Both arms of a lobby robot are fixed, and people will hang on them. This part joins the tops of the two arms to the torso's frame. Its datum is the frame plate's rear face, midway between two M6 threads 168 mm apart. That plate leans back 15 degrees; the places below are measured along it and square to it, but the load hangs plumb. Each arm ends in a round spacer face of 26 mm, centred 201 mm out and 65 mm forward, level with the threads; its axis runs outward and 2 degrees to the rear. An M4 screw runs on the spacer's axis, and a lead leaves a 6.5 mm bore 8.5 mm below it. Frame posts fill the space out to 120 mm either side, from 4 mm ahead of the datum face. At worst one arm brings 200 N downward, about 60 mm outboard of the spacer face. We build 1,000 robots a year.

The part has to pass behind the posts and then come forward to the arms. A strap on edge does that with four bends: 4 mm S235, 50 mm high, cut by laser and zinc plated.

The middle lies against the frame plate and stays flat to about 124 mm, past the posts, then slants forward to a tab at each end. The tab reaches 15 mm ahead of the arm's screw, so the 26 mm spacer sits fully on it.

Standing on edge, the strap is stiff against the load along the plate, 200 N x cos 15° = 193 N; twist and flatwise bending govern together. The arm pulls 67 mm ahead of the strap's middle: 193 N x 67 mm = 12.9 N m. On 50 x 4² / 3 = 267 mm³ that is 48 MPa in shear, against about 135 at yield.

The lean also turns 200 N x sin 15° = 52 N to the rear, which bends the strap flatwise at the M6 screw, 201 + 60 - 84 = 177 mm inboard of the load: 52 N x 177 mm = 9.2 N m. Across the 7 mm hole, 43 x 4² / 6 = 115 mm³ is left, so that is 80 MPa. Bending on edge adds 193 N x 177 mm / 1,660 mm³ = 21 MPa. Together with the twist it comes to √(101² + 3 x 48²) = 131 MPa, against 235 at yield, so the strap holds.

Holes are 7 mm for the M6 screws, 4.5 mm for the M4, and 6.5 mm for the lead.

CAD program (build123d, mm):

```python
"""Upper arm yoke. X across, Y up the frame plate, Z forward; the origin is on the strap's rear face, 4 mm behind the brief's datum."""

import math
from build123d import *

X, Y, Z = Vector(1, 0, 0), Vector(0, 1, 0), Vector(0, 0, 1)
SIDES = (1, -1)  # left, right
ORIGIN = [(0, 0)]
CLEAR = {3: 3.4, 4: 4.5, 6: 6.6, 8: 9}  # clearance holes; a hole at a screw's own size is tapped


def tan(degrees):
    return math.tan(math.radians(degrees))


def across(*points):
    return [(side * x, y) for x, y in points for side in SIDES]


LIMITER = (10, 7)
LEAN, SCREEN_X, SCREEN_Z = 15, 231, 625  # the face of the torso, and the lower edge of its glass
CHEST = Plane((SCREEN_X, 0, SCREEN_Z), x_dir=Y, z_dir=X.rotate(Axis.Y, -LEAN))  # X across, Y up the screen, Z out of it
SPLIT_LEAN, SPLIT_X, SPLIT_Z = 9, 73, 878  # the seam between the torso's front and back
BACK_DRAFT = 2
TORSO_HALF = 212


def split_x(z):
    return SPLIT_X - (z - SPLIT_Z) * tan(SPLIT_LEAN)


PANEL_SCREWS = across((84, 604), (84, 317))
ARM_TOP = (-62, 1226)
ARM_LEAN = 12.5
ARM_SCREWS = (52, 340)
ARM_LEAD_R = 8.5
ARM_LEAD_D = 6.5
ARM_SPIGOT = (26, 8)
YOKE_H, YOKE_HALF, YOKE_TAB = 50, 126, 21  # a strap on edge: its height, half of its flat middle, and how far its tabs reach behind the arm's screw
YOKE_RETURN, YOKE_SOCKET = 36, (24, 14)  # not used here: a second yoke, at the arms' lower screws, has ends that turn inward and hold sockets
SHEET = 2
SHEET_R = 2
TUBE = 20
FRAME_T = 4
FRAME_X = (170, 40)
KNEE_Z = 640
FRONT_U, REAR_U = (CHEST.to_local_coords(Vector(x, 0, KNEE_Z)).Z + side * TUBE / 2 for x, side in zip(FRAME_X, SIDES))  # outer faces of the posts, on CHEST
YOKE_U = REAR_U - 2 * FRAME_T


def arm_place(side):
    """On the flat side of the torso's shell, at the top of an arm: X down the arm, Z outward."""
    x, z = ARM_TOP
    outward = Vector(-tan(BACK_DRAFT), side, -tan(BACK_DRAFT) * tan(SPLIT_LEAN)).normalized()
    down = (-Z).rotate(Axis.Y, -ARM_LEAN)
    return Plane((x, side * (TORSO_HALF - tan(BACK_DRAFT) * (split_x(z) - x)), z), x_dir=down - outward * down.dot(outward), z_dir=outward)


def holes(points, d, plane=Plane.XY):
    """Through holes in the current part."""
    for x, y in points:
        add(Solid.make_cylinder(d / 2, 40, plane.shift_origin(plane.from_local_coords((x, y))).offset(-20)), mode=Mode.SUBTRACT)


def fold(*points, thickness=SHEET, radius=SHEET_R):
    """The section of a bent sheet along its middle line."""
    with BuildSketch() as section:
        with BuildLine():
            FilletPolyline(*points, radius=radius + thickness / 2)
        trace(line_width=thickness)
    return section.sketch


JACK_D = 8
YOKES = [Plane(CHEST.from_local_coords((0, v, YOKE_U)), x_dir=Y, z_dir=CHEST.z_dir) for _, v in PANEL_SCREWS[::2]]  # on their rear faces: X across, Y up, Z forward


def yoke_tab(k):
    """The outer face of a yoke's left tab, at the arm's screw: X forward, Z inward."""
    screw = YOKES[k].to_local_coords(arm_place(1).from_local_coords((ARM_SCREWS[k], 0, -ARM_SPIGOT[1])))
    return Plane(screw, x_dir=Z.rotate(Axis.Y, BACK_DRAFT), z_dir=-X.rotate(Axis.Y, BACK_DRAFT))


def socket_seat(side):
    """Not used here: on the front of one of that second yoke's returned ends."""
    x, y, z = yoke_tab(1).from_local_coords((YOKE_TAB + FRAME_T, 0, YOKE_SOCKET[0]))
    return Plane((side * x, y + YOKE_SOCKET[1], z), x_dir=Y, z_dir=Z.rotate(Axis.Y, side * BACK_DRAFT))


k = 0
with_sockets = False

tab, middle = yoke_tab(k), FRAME_T / 2
ends = [(YOKE_TAB + middle, middle), (YOKE_TAB + middle, YOKE_RETURN)] if with_sockets else [(ARM_SPIGOT[0] / 2 + 2, middle)]
half = [(YOKE_HALF, middle), *((p.X, p.Z) for p in (tab.from_local_coords((ahead, 0, inward)) for ahead, inward in ((-YOKE_TAB, middle), *ends)))]
strap = fold(*((-x, z) for x, z in half[::-1]), *half, thickness=FRAME_T, radius=FRAME_T)
lead = YOKES[k].to_local_coords(arm_place(1).from_local_coords((ARM_SCREWS[k] + ARM_LEAD_R, 0, -ARM_SPIGOT[1])))
with BuildPart() as yoke:
    extrude(Plane.XZ * strap, YOKE_H / 2, both=True)
    holes(ORIGIN, CLEAR[4], tab)
    if with_sockets:
        holes(ORIGIN, JACK_D + 0.3, socket_seat(1))
    else:
        holes([tuple(tab.to_local_coords(lead))[:2]], ARM_LEAD_D, tab)
    holes([(PANEL_SCREWS[0][0], 0)], LIMITER[1])
    split(bisect_by=Plane.YZ)
    mirror(about=Plane.YZ)

result = yoke.part
```
